Two rails guide a drone's battery drawer; one piece must serve left and right. Datum: the outer edge of the drawer's runner at its mid-height, halfway along the bay; x outward, y forward.
- The runner is 8 mm thick and reaches 4 mm into the rail.
- Cross bars, 16 mm wide, support the rail 6 mm below the datum at y ±115. M3 screws come up at x = 4, y ±115 and ±60.
- Bay posts stand at x = 8.
- The drawer enters from the tail, up to 3 mm high or low, with a nose 3 mm thick. Its ears stop on the rail's tail end, at y = −126.
- An M8 x 1 spring plunger with a 4 mm pin screws in from outside at y = −89, level with the runner.

The loaded drawer weighs 8 kg and sees 17 g in a hard landing, so each rail carries 670 N. It works in dust. We build 200 drones a year.

The rail is a beam between the cross bars as well as a guide. It is milled from 12 mm square 6061, which fills the height from the bars to the same distance above the runner, and reaches the posts.

Spread over 230 mm, 670 N bends it with 19 N m, or 76 MPa at mid-length. At the M3 holes it is about the same, so there is a threefold margin to yield.

The groove is 8.5 mm high and 4.2 mm deep, 0.5 mm and 0.2 mm more than the runner needs, so that dust doesn't jam it. At the tail it flares to 10.3 mm over 6 mm. A 3 mm nose then finds it from 3.6 mm off.

Behind the groove 7.8 mm of metal remains for the plunger's thread. The length is 252 mm, which gives the drawer its stop and covers both bars. All holes lie on mid-height or go right through, so the same piece turned over serves the left.

The part in CadQuery (millimetres):

```python
"""Slide rail. The right one, about its middle, which lies 2 mm outward of the brief's datum; the groove opens toward -x, and is flared at the tail. The left one is the same, turned over."""

import cadquery as cq

BAY_POST_Y = 115
CROSS_YS = (BAY_POST_Y, -BAY_POST_Y)
RAIL, RAIL_L, GROOVE_W, GROOVE_DEPTH, RAIL_SCREW_IN, FLOOR_SCREW_YS = 12, 252, 8.5, 4.2, 2, (60, -60)
RAIL_SCREW_YS = CROSS_YS + FLOOR_SCREW_YS
LATCH_Y = -89
LATCH_THREAD_D = 8
FLARE = 0.9
FLARE_L = 6

end, flank = RAIL_L / 2, GROOVE_W / 2

groove = (
    cq.Workplane("YZ", origin=(-RAIL / 2, 0, 0))
    .polyline([
        (end, flank),
        (FLARE_L - end, flank),
        (-end, flank + FLARE),
        (-end, -flank - FLARE),
        (FLARE_L - end, -flank),
        (end, -flank),
    ])
    .close()
    .extrude(GROOVE_DEPTH)
)

rail = (
    cq.Workplane("XY")
    .box(RAIL, RAIL_L, RAIL)
    .cut(groove)
    .copyWorkplane(cq.Workplane("XY", origin=(0, 0, RAIL / 2)))
    .pushPoints([(RAIL_SCREW_IN, y) for y in RAIL_SCREW_YS])
    .hole(2 * 1.5)
    .copyWorkplane(cq.Workplane("YZ", origin=(RAIL / 2, 0, 0)))
    .pushPoints([(LATCH_Y, 0)])
    .hole(LATCH_THREAD_D)
)

result = rail
```
